The body joins a machine table to a rail through four rows of balls. Positions are x from the rail's middle, y from the bed.

- Table: face at y 36, width 70, edge at x 35 as reference, four M8 threads at 57 x 45. Alternatively M6 socket screws, heads 10 mm, come up through the same holes.
- Rail: 23 wide, 22 high.
- Balls 4.763 mm, rows at x ±11.4, y 14.3 and 21.7, bearing at 45 degrees; they return inside the body at x ±19.2, y 12.4 and 23.6.
- End caps, 58 apart: M2.5 screws at (±19.8, 18) and (±10.5, 30.5), entering 5.5; spigots 4.4 x 1.2 round the first pair.
- Retainers: one above the rail to y 25.1, 10.2 either side; one inside each leg to x 11.1, passing under it at y 8.
- 36.5 kN down, up or sideways at rest (static rating); dynamic rating 26.5 kN.
- No form grinder; drawn section not supplied under 100 mm.

The section is the same from end to end but for seats and holes, so the body is sawn from drawn bar, bought in lengths over 100 mm, then machined and broached. 20MnCr5 takes a hard case for the balls over a tough core.

Broaching can't finish the raceways: hardening warps them by hundredths of a millimetre, and the balls need them true to microns. They must be broached with stock left on and ground after hardening, by a wheel dressed to their radius. With no form grinder here, that grinding must be placed outside before the body is made.

The flange is 14 mm thick, cut to 10 over the bolt seats. The seats run in to x 23, which clears a 10 mm head at 28.5 by 0.5 and leaves 1.3 mm outside the 5.1 mm return bores.

Lift bends the web over the rail: 18.25 kN a side x (15.4 + 17.7) mm = 604 N m. On 10.3 mm by 58 mm that is about 590 MPa, and the balls' outward push adds 30. The core yields at about 700 MPa, so the web holds, with little to spare.

The raceways have a 2.48 mm radius and ease off by 0.04 over the last 5 mm, so balls take load gradually. Their mouths and those of the bores are chamfered against steps. Sunk strips leave three lands on top to grind. Below the 8 mm high reference edge the side steps back 0.7, so that only the edge needs grinding.

The part in CadQuery (millimetres):

```python
"""Body."""

from math import cos, radians, sin
import cadquery as cq

HEAD_Y, ROW_X, ROW_RISE, CONTACT_ANGLE = 18, 11.4, 3.7, 45
BALL, GROOVE_R = 4.763, 2.48
CROWN, CROWN_L = 0.04, 5  # the body's raceways ease off at both ends by a ball's squeeze at the dynamic rating
PASSAGE, BORE_MOUTH = 5.1, 5.5  # return bores and turns
TURN_R = 4
TURN_TILT = 14
TURN_X, TURN_RISE = ROW_X + TURN_R * cos(radians(TURN_TILT)), ROW_RISE + TURN_R * sin(radians(TURN_TILT))
BORE_X, BORE_RISE = 2 * TURN_X - ROW_X, 2 * TURN_RISE - ROW_RISE
BODY_W, BODY_L, HEIGHT = 70, 58, 36
MOUNT_X, MOUNT_Z, MOUNT_THREAD, MOUNT_CSK = 57, 45, 8, 8.8
MID_LAND_W, STRIP_W, STRIP_DEPTH, TOP_CHAMFER, END_CHAMFER = 12, 16, 0.5, 1.5, 0.3
EDGE_H, EDGE_RELIEF, FLANGE_T, LEG_Y, LEG_X, LEG_ROOT_X = 8, 0.7, 14, 8, 23.8, 27
SEAT_T, SEAT_X, SEAT_Z, SEAT_R = 10, 23, 17, 4.5  # room for M6 heads under the flange
ROOT_R, CORNER_R = 3, 0.5
CHANNEL_W, CHANNEL_TOP, CHANNEL_R, CHANNEL_LAND_W, LEG_CHAMFER = 22.4, 25.2, 1, 23.6, 1.5
SCREW = 2.5
SEAL_SCREW_X = 19.8
CAP_SCREW_X = 10.5
CAP_SCREW_Y = 30.5
THREAD_DEPTH, TAP_DRILL, TAP_DRILL_DEPTH = 6.5, 2.05, 8
SPIGOT_SEAT = 4.5
SPIGOT_SEAT_DEPTH = 1.5
SIDES = (1, -1)
SEAL_SCREWS = [(s * SEAL_SCREW_X, HEAD_Y) for s in SIDES]
CAP_SCREWS = [(s * CAP_SCREW_X, CAP_SCREW_Y) for s in SIDES]
ROWS = [(s * ROW_X, HEAD_Y + up * ROW_RISE) for s in SIDES for up in SIDES]
BORES = [(s * BORE_X, HEAD_Y + up * BORE_RISE) for s in SIDES for up in SIDES]


def both_halves(half):
    """The corners of a section that is symmetric about x = 0, from those on its right, going up."""
    return half + [(-x, y) for x, y in reversed(half)]


def groove_centres(way):
    """Each arc touches its balls on the contact line: way is 1 for the rail, -1 for the body."""
    off = way * (GROOVE_R - BALL / 2)
    x, rise = ROW_X + off * cos(radians(CONTACT_ANGLE)), ROW_RISE + off * sin(radians(CONTACT_ANGLE))
    return [(s * x, HEAD_Y + up * rise) for s in SIDES for up in SIDES]


def channel():
    """The body's room for the rail, with the four raceways."""
    wall = CHANNEL_W / 2
    room = (
        cq.Workplane("XY")
        .polyline(both_halves([(wall + 2 * LEG_CHAMFER, LEG_Y - LEG_CHAMFER), (wall, LEG_Y + LEG_CHAMFER), (wall, CHANNEL_TOP)]))
        .close()
        .extrude(BODY_L / 2, both=True)
        .edges("|Z").edges(">Y").fillet(CHANNEL_R)
    )
    land = cq.Workplane("XY").center(0, HEAD_Y).rect(CHANNEL_LAND_W, 2 * ROW_RISE).extrude(BODY_L / 2, both=True)
    grooves = cq.Workplane("XY").pushPoints(groove_centres(-1)).circle(GROOVE_R).extrude(BODY_L / 2, both=True)
    return room.union(land).union(grooves)


side, under, flange, edge = BODY_W / 2, BODY_W / 2 - EDGE_RELIEF, HEIGHT - FLANGE_T, HEIGHT - EDGE_H
seat = (
    cq.Workplane("XY")
    .box(BODY_W - 2 * SEAT_X, 2 * (HEIGHT - SEAT_T), BODY_L - 2 * SEAT_Z)
    .edges("|Y").fillet(SEAT_R)
    .faces(">Y").edges().fillet(CORNER_R)
)
strips = (
    cq.Workplane("XY")
    .pushPoints([(s * (MID_LAND_W + STRIP_W) / 2, HEIGHT) for s in SIDES])  # sunk strips leave three lands
    .rect(STRIP_W, 2 * STRIP_DEPTH)
    .extrude(BODY_L / 2, both=True)
)
body = (
    cq.Workplane("XY")
    .polyline(both_halves([(LEG_X, LEG_Y), (LEG_ROOT_X, flange), (under, flange), (under, edge), (side, edge), (side, HEIGHT)]))
    .close()
    .extrude(BODY_L / 2, both=True)
    .edges("|Z").edges(">Y").chamfer(TOP_CHAMFER)
    .edges("|Z").filter(lambda e: abs(abs(e.Center().x) - LEG_ROOT_X) < 1e-4).fillet(ROOT_R)
    .edges("|Z")
    .filter(lambda e: abs(abs(e.Center().x) - under) < 1e-4 and abs(e.Center().y - edge) < 1e-4)
    .fillet(CORNER_R)
    .cut(strips)
    .cut(channel())
    .edges("|X").edges(">Y").chamfer(END_CHAMFER)
)

# Bolt seats under the four corners, and the mounting holes
for i in SIDES:
    for j in SIDES:
        body = body.cut(seat.translate((i * side, 0, j * BODY_L / 2)))
body = (
    body.copyWorkplane(cq.Workplane("ZX", origin=(0, HEIGHT, 0)))
    .rarray(MOUNT_Z, MOUNT_X, 2, 2)
    .cskHole(MOUNT_THREAD, MOUNT_CSK, 90)
)

# Both ends: crowning, return bores, lead-ins to bores and raceways, spigot seats and tapped holes for a cap
crowning = cq.Solid.makeCone(GROOVE_R, GROOVE_R + CROWN, CROWN_L, cq.Vector(0, 0, -CROWN_L))
lead_in = cq.Solid.makeCone(0, BORE_MOUTH / 2, BORE_MOUTH / 2, cq.Vector(0, 0, -BORE_MOUTH / 2))
body = body.copyWorkplane(cq.Workplane("XY", origin=(0, 0, BODY_L / 2))).pushPoints(BORES).hole(PASSAGE)
for s in SIDES:
    end = cq.Plane(origin=(0, 0, s * BODY_L / 2), xDir=(s, 0, 0), normal=(0, 0, s))
    body = (
        body.copyWorkplane(cq.Workplane(end))
        .pushPoints(groove_centres(-1))
        .cutEach(lambda loc: crowning.moved(loc), True)
        .pushPoints(BORES + ROWS)
        .cutEach(lambda loc: lead_in.moved(loc), True)
        .pushPoints(SEAL_SCREWS)
        .hole(SPIGOT_SEAT, SPIGOT_SEAT_DEPTH)
        .pushPoints(SEAL_SCREWS + CAP_SCREWS)
        .cboreHole(TAP_DRILL, SCREW, THREAD_DEPTH, TAP_DRILL_DEPTH)
    )

result = body
```
